- Scent cartridge that drops by hand into a cup in a tabletop robot, at any angle; 10 a year.
- Datum: pod axis, with z 0 at the seat on which it hangs.
- Cup: seat ring from R16.5 to R19; below it, bore R14.2 narrowing to rib crests of R13.6 from z −7.4 down; floor at z −26.2.
- Above: lid recess, 4.5 mm of room over the seat.
- An ejector, 4 × 3 mm at the tip, waits on the axis at z −24.4 and lifts the pod 4.4 mm, so that fingers can pinch it from the sides.
- Air: 20 L/min from below, out through the top.
- Contents: felt wick 12 mm across, 15 high, with scent oil; porous cover 35 mm across, 0.5 thick.
- Oil should stay out of the air's way in.

Air must enter through the floor without oil dripping out the same way. The wick therefore stands in a central dish, whose lip rises 2.3 mm above the 1.2 mm floor. Three curved slots lie outside it. Together they open 105 mm², so 20 L/min passes at 3.2 m/s. The ejector pushes under the closed dish.

The flange is 37 mm across and 2.6 thick, enough to pinch, and hangs on the seat ring. The body tapers from R13.5 to R11.8 over 23.4 mm, so it clears the ribs at any angle and finds its own way in. Its foot is rounded by 2.5 mm and ends 1 mm above the waiting ejector.

Six shallow flutes mark the outside; about 1 mm of wall remains behind them. A recess in the top takes the porous cover flush. Resin printing gives the slots and thin lip without tooling, and the pod is painted.

The part in CadQuery (millimetres):

```python
"""Pod; z = 0 is its foot, 23.4 mm below the seat on which it hangs."""

import math
import cadquery as cq

FLUTES = 6
POD_D, POD_H, POD_FLANGE_T, POD_TOP_R, POD_FOOT_R, POD_EDGE = 37, 26, 2.6, 13.5, 11.8, 2.5
FLUTE_R, FLUTE_DEPTH, FLUTE_TOP = 3.6, 1, 17.5
POD_LID_D, POD_LID_T = 35, 0.5
POD_WALL = 2
POD_FLOOR = 1.2
POD_INLET_R = 8.1
POD_INLET_W = 2.4
POD_INLET_ARC = 90
POD_LIP_H = 3.5
WICK_D = 12


def turned(outline):
    """A solid of revolution about z from (radius, z) corners."""
    return cq.Workplane("XZ").polyline(outline).close().revolve(360, (0, 0), (0, 1))


def polar(radius, angle):
    """The point at a radius and an angle in degrees."""
    return (radius * math.cos(math.radians(angle)), radius * math.sin(math.radians(angle)))


neck = POD_H - POD_FLANGE_T
lean = math.degrees(math.atan2(POD_TOP_R - POD_FOOT_R, neck))
flute = (
    cq.Workplane("XY", origin=(0, 0, -2))
    .circle(FLUTE_R)
    .extrude(FLUTE_TOP + FLUTE_R + 2)
    .faces(">Z")
    .edges()
    .fillet(FLUTE_R - 0.2)
    .rotate((0, 0, 0), (0, 1, 0), lean)
    .translate((POD_FOOT_R + FLUTE_R - FLUTE_DEPTH, 0, 0))
)

pod = (
    turned([
        (0, 0),
        (POD_FOOT_R, 0),
        (POD_TOP_R, neck),
        (POD_D / 2, neck),
        (POD_D / 2, POD_H),
        (0, POD_H),
    ])
    .faces("<Z")
    .edges()
    .fillet(POD_EDGE)
    .edges("%CIRCLE")
    .edges(cq.selectors.RadiusNthSelector(-1))
    .fillet(0.6)
)
for i in range(FLUTES):
    pod = pod.cut(flute.rotate((0, 0, 0), (0, 0, 1), 30 + i * 360 / FLUTES))
pod = pod.cut(turned([
    (0, POD_FLOOR),
    (POD_FOOT_R - POD_WALL, POD_FLOOR),
    (POD_TOP_R - POD_WALL, POD_H),
    (0, POD_H),
]))
pod = pod.cut(
    cq.Workplane("XY", origin=(0, 0, POD_H)).circle(POD_LID_D / 2 + 0.1).extrude(-POD_LID_T)
)

# A dish holds the wick and its drips, and takes the lifter's push; three air inlets lie round it
inner, outer = POD_INLET_R - POD_INLET_W / 2, POD_INLET_R + POD_INLET_W / 2
pod = pod.union(cq.Workplane("XY").circle(inner).extrude(POD_LIP_H))
pod = pod.cut(
    cq.Workplane("XY", origin=(0, 0, POD_FLOOR)).circle(WICK_D / 2 + 0.1).extrude(POD_LIP_H)
)
inlet = (
    cq.Workplane("XY")
    .moveTo(outer, 0)
    .threePointArc(polar(outer, POD_INLET_ARC / 2), polar(outer, POD_INLET_ARC))
    .tangentArcPoint(polar(inner, POD_INLET_ARC), relative=False)
    .threePointArc(polar(inner, POD_INLET_ARC / 2), (inner, 0))
    .tangentArcPoint((outer, 0), relative=False)
    .close()
    .extrude(POD_FLOOR)
)
for start in (0, 120, 240):
    pod = pod.cut(inlet.rotate((0, 0, 0), (0, 0, 1), start), clean=False)

result = pod
```
